This piece is the outer side of a hollow beam that joins the two legs of a transfer cart, 750 mm apart. Datum: middle of the beam's lower edge, seen from outside.

- It fills the gap between the legs' skins, which end 389 mm to each side.
- The deck's underside lies 117 mm above the datum.
- A bent channel behind it forms the beam's bottom and inner side.
- The beam carries 11 kN at mid-span, and this side takes half of the shear.
- An emergency stop's bezel sits 231 mm to the left and 57 mm up: a 76 mm cup, held by four M4 screws on an 88 mm circle.
- Indoor use, 20 a year.

The outline follows from legs and deck: 778 × 117 mm. What is left to choose is the plate, and the bezel's hole decides whether it is thick enough.

The hole is 76.6 mm wide and has a screw hole above and below it, so 32 mm of height remains there. In 6 mm plate that is 194 mm². Half of the 5.5 kN shear at one end gives 2,750 / 194 = 14 MPa, so mild steel S235 is ample. Six millimetres also holds more than eight turns of an M4 thread, so the bezel needs no nuts inside a closed beam.

The piece is a flat laser-cut blank. Its four M4 holes are tapped once it is welded in, when heat can no longer spoil the threads.

The part in FreeCAD (millimetres):

```python
"""Far beam face, seen from outside.

The origin lies in the outer face at the bezel's height, 57 above the brief's datum.
"""

import math
import FreeCAD as App
import Part
from FreeCAD import Vector

SPAN = 750
TUNNEL_X = SPAN / 2
BEAM_Z = 615
DECK_Z = 740
WALL = 6
BEND_R = 8
DECK_T = 8
UNDER_DECK = DECK_Z - DECK_T
BEAM_X = TUNNEL_X + WALL + BEND_R
BEZEL_X = 231
BEZEL_Z = 672
BEZEL_CUP = 76
BEZEL_PCD = 88


def polar(radius, degrees):
    return radius * math.cos(math.radians(degrees)), radius * math.sin(math.radians(degrees))


def ring_of(radius, count, start=0):
    return [polar(radius, start + 360 * k / count) for k in range(count)]


def spots(places, points, z=0):
    """The points of a pattern, at each of some places."""
    return [place + Vector(x, y, z) for place in places for x, y in points]


BEZEL_SCREWS = ring_of(BEZEL_PCD / 2, 4)


def through(places, diameter):
    return [Part.makeCylinder(diameter / 2, WALL + 2, place + Vector(0, 0, -WALL - 1))
            for place in places]


def bezel_seat(places):
    return through(places, BEZEL_CUP + 0.6) + through(spots(places, BEZEL_SCREWS), 4)


bezels = (-BEZEL_X,)

face = Part.makeBox(2 * BEAM_X, UNDER_DECK - BEAM_Z, WALL,
                    Vector(-BEAM_X, BEAM_Z - BEZEL_Z, -WALL))
face = face.cut(bezel_seat([Vector(x, 0, 0) for x in bezels]))

result = face
Part.show(result)
```
